A toy car has a white 3 mm LED under its bonnet, and the left headlight lens covers it. 20,000 a year.

Datum: car's centre plane x = 0, pen axis y = 0, floor z = 0, nose toward -y.

- It fills an opening whose edge lies 0.1 mm outside the polygon (36.0, -72.3), (42.2, -73.0), (45.8, -85.0), (47.5, -97.3), (30.6, -101.8), (32.6, -86.5), with corners rounded to 2.6 mm.
- The bonnet is 2 mm thick and curved. The lens must follow its outer surface, with no edge for fingernails.
- It is put in from inside, and can't be pulled out from outside.
- It holds the LED upright at (38.5, -86.0), with the back of the LED's 1 mm flange at z = 33.
- The light should look even, and the electronics shouldn't show.

The lens has to be flush outside and held from inside, so I give it a flange. It reaches 1.3 mm past the lens's outline, is 1.1 mm thick and follows the underside of the bonnet, where it is bonded. A 0.03 mm gap there leaves room for the glue. A pull from outside then presses the flange against the bonnet.

Frosted polycarbonate would hide the LED and stand knocks, but it wouldn't make the light even. The LED's dome is only 4.6 mm below the lens's outer face, and the lens's ends, 13 mm or more to the side, would get about 1% of the direct light that falls straight above the LED, so a bright spot would show. A piece of white film over the LED wouldn't cure that, because it would glow in the same place. So I choose a polycarbonate that is milky all through, and the light comes from more places: white chip LEDs, about 5 mm apart under the whole lens, on a thin white board round the socket. They sit as deep under the outer face as the LED's dome, and the 3 mm LED is dimmed to match them. Midway between four of them, the lens then gets about 90% of the direct light that falls straight above one.

The lens's corners have chips on one side only. If a chip alone gives 1 straight above itself, the middle of the lens gets about 2.2 from all of them, and a corner 0.9 from the nearest and 0.35 from the rest, which is 57% of the middle. The corner chips therefore get half as much current again, and a corner gets (1.5 x 0.9 + 0.35) / 2.2 = 77%. A lit sample still has to show that the light looks even.

The board is glued to three posts under the lens. They are 2.1 mm high and end on the bonnet's slope, so the board's face lies 5.2 mm below the outer face, and chips 0.6 mm high reach up to 4.6 mm. I ask the electronics designer for this board. It is 0.8 mm thick and, seen from above, has the lens's outline, moved 1 mm toward the car's middle and 1 mm toward its tail, because the sloping board throws its light that much outward and forward. It needs a 6.5 mm hole for the socket, a resistor for each light, the outer chips 1 mm inside its edge, and no chip on a post. Its underside stays bare at the outer front corner, where the front bumper's top is only 0.7 mm lower.

The lens is injection moulded, because both faces are curved like the bonnet. The sides run straight up, so the lens enters its opening in one move.

The LED's socket is part of the lens, which saves a bracket. It is a 5.6 mm boss with a 3.15 mm hole for the 3 mm body. The hole is loose and opens downward, so the LED is glued in. The boss's rim ends at z = 34, on the LED's flange, and so sets the height. The hole stops at z = 38.8, just past the LED's dome.

The part in FreeCAD (millimetres):

```python
"""Left lens, of milky polycarbonate."""

import math
import FreeCAD as App
import Part
from FreeCAD import Vector

WALL = 2.0
RIB_DRAFT = 0.6
SEAM = 26.0
HALF_WIDTH = 63.0
SIDE_R = 660.0
ROWS = [
    (-124, 39.5, 7.0, 45.5, 30.0, 1.5),
    (-102, 44.2, 8.0, 49.5, 32.6, 1.5),
    (-82, 48.6, 8.0, 52.0, 36.3, 2.0),
    (-64, 51.8, 5.8, 53.5, 41.3, 2.8),
    (-50, 53.2, 3.0, 53.3, 45.0, 4.0),
    (-42, 56.4, 2.6, 52.5, 47.2, 5.0),
    (-20, 67.2, 1.8, 50.8, 47.0, 7.0),
    (-8, 70.0, 1.2, 50.5, 46.5, 7.6),
    (4, 70.2, 2.0, 50.5, 46.0, 8.0),
    (20, 68.6, 4.3, 50.8, 44.8, 8.0),
    (43, 64.0, 6.6, 50.8, 43.2, 7.2),
    (65, 57.6, 6.8, 50.5, 41.0, 6.2),
    (87, 49.3, 6.0, 51.5, 37.0, 3.0),
    (104, 42.0, 5.0, 51.0, 32.0, 1.5),
]
SINK = 1.3
LENS = [(36.0, -72.3), (42.2, -73.0), (45.8, -85.0), (47.5, -97.3), (30.6, -101.8), (32.6, -86.5)]
LAMP_AT, LAMP_Z = (38.5, -86.0), 33.0
BOARD_POSTS, POST_HIGH = [(38.5, -75.5), (34.0, -95.7), (42.7, -94.5)], 2.1  # they carry the board with the chip LEDs


def Post(at, d, root, tip, draft=RIB_DRAFT):
    """A drafted round boss or core pin, d across at its tip."""
    high = abs(tip - root)
    return Part.makeCone(d / 2 + high * math.tan(math.radians(draft)), d / 2, high,
                         Vector(*at, root), Vector(0, 0, tip - root))


def outline(points, radius, z, grow=0.0):
    """A convex polygon with rounded corners at height z, grown outwards by `grow`."""
    corners = [Vector(x, y, z) for x, y in points]
    arcs = []
    for a, b, c in zip(corners[-1:] + corners[:-1], corners, corners[1:] + corners[:1]):
        u, v = (a - b).normalize(), (c - b).normalize()
        half = u.getAngle(v) / 2
        inward = (u + v).normalize()
        centre = b + inward * (radius / math.sin(half))
        reach = radius / math.tan(half)
        scale = (radius + grow) / radius
        start = centre + (b + u * reach - centre) * scale
        end = centre + (b + v * reach - centre) * scale
        arcs.append((start, centre - inward * (radius + grow), end))
    edges = []
    for arc, following in zip(arcs, arcs[1:] + arcs[:1]):
        edges.append(Part.Arc(*arc).toShape())
        edges.append(Part.LineSegment(arc[2], following[0]).toShape())
    return Part.Face(Part.Wire(edges))


def row_at(y):
    """The row at y, on curves that pass through ROWS and never overshoot them."""
    rates = [[(v - u) / (b[0] - a[0]) for u, v in zip(a, b)] for a, b in zip(ROWS, ROWS[1:])]
    slopes = [rates[0], *([2 * p * q / (p + q) if p * q > 0 else 0 for p, q in zip(a, b)] for a, b in zip(rates, rates[1:])), rates[-1]]
    k = min(max(sum(r[0] <= y for r in ROWS) - 1, 0), len(ROWS) - 2)
    h = ROWS[k + 1][0] - ROWS[k][0]
    t = (y - ROWS[k][0]) / h
    return [(1 + 2 * t) * (1 - t) ** 2 * a + t * (1 - t) ** 2 * h * p + t * t * (3 - 2 * t) * b + t * t * (t - 1) * h * q
            for a, b, p, q in zip(ROWS[k], ROWS[k + 1], slopes[k], slopes[k + 1])]


def cross_section(y, inset, sink):
    """The shell's outline across y, `inset` inside the skin: door, waist, side window, roof edge, crown."""
    _, top, fall, edge, waist, step = row_at(y)
    slope = row_at(y + 0.5)[1] - row_at(y - 0.5)[1]
    drop = sink * min(max((y + 16) / 10, 0), 1)
    top -= inset * math.hypot(1, slope) + drop
    side = HALF_WIDTH - SIDE_R + math.sqrt(SIDE_R**2 - y**2) - inset
    edge, waist = edge - 0.9 * inset, waist - 0.7 * inset - 0.4 * drop
    crown = lambda x: (x, top - fall * (x / 50) ** 2)
    door, glass, sill = waist - SEAM, crown(edge)[1] - waist, side - step
    near = min(5 / glass, 0.45)
    half = [(side + 0.15, SEAM - 5), (side - 0.05, SEAM + 0.2 * door), (side - 0.2 * step, waist - 0.35 * door),
            (side - 0.8 * step, waist - 0.08 * door), (sill, waist + 0.12 * glass), (edge + near * (sill - edge), waist + (1 - near) * glass),
            crown(edge), crown(edge - 5), crown(32), crown(16)]
    poles = [Vector(x, y, z) for x, z in [*half, crown(0), *((-x, z) for x, z in half[::-1])]]
    spans = len(poles) - 3
    curve = Part.BSplineCurve()
    curve.buildFromPolesMultsKnots(poles, [4] + [1] * (spans - 1) + [4], [float(k) for k in range(spans + 1)], False, 3)
    return Part.Wire([curve.toShape(), Part.LineSegment(poles[-1], poles[0]).toShape()])


def hull(inset=0.0, sink=0.0):
    """Bonnet, screen, roof and sides as one loft, which runs past nose and tail."""
    sections = [cross_section(y, inset, sink) for y in range(ROWS[0][0], ROWS[-1][0] + 1, 6)]
    return Part.makeLoft(sections, True, False, False, 8)


def lens_outline(grow=0.0):
    return outline(LENS, 2.6, SEAM + 4, grow)


def make_left_lens():
    """Flush with the bonnet, on a flange that is bonded under it."""
    ceiling = hull(WALL, SINK).translated(Vector(0, 0, -0.03))
    flange = lens_outline(1.3).extrude(Vector(0, 0, 25)).common(ceiling)
    # the posts end on the bonnet's slope, and so does the board
    posts = [Post(at, 1.6, LAMP_Z + 13, LAMP_Z) for at in BOARD_POSTS]
    posts = posts[0].multiFuse(posts[1:]).common(ceiling)
    posts = posts.cut(ceiling.translated(Vector(0, 0, -1.1 - POST_HIGH)))

    lens = lens_outline().extrude(Vector(0, 0, 25)).common(hull())
    lens = lens.fuse(flange).removeSplitter()
    lens = lens.cut(ceiling.translated(Vector(0, 0, -1.1)))
    lens = lens.fuse(posts).removeSplitter()
    lens = lens.fuse(Post(LAMP_AT, 5.6, LAMP_Z + 7.5, LAMP_Z + 1)).removeSplitter()
    return lens.cut(Part.makeCylinder(3.15 / 2, 5.8, Vector(*LAMP_AT, LAMP_Z)))


result = make_left_lens()
Part.show(result)
```
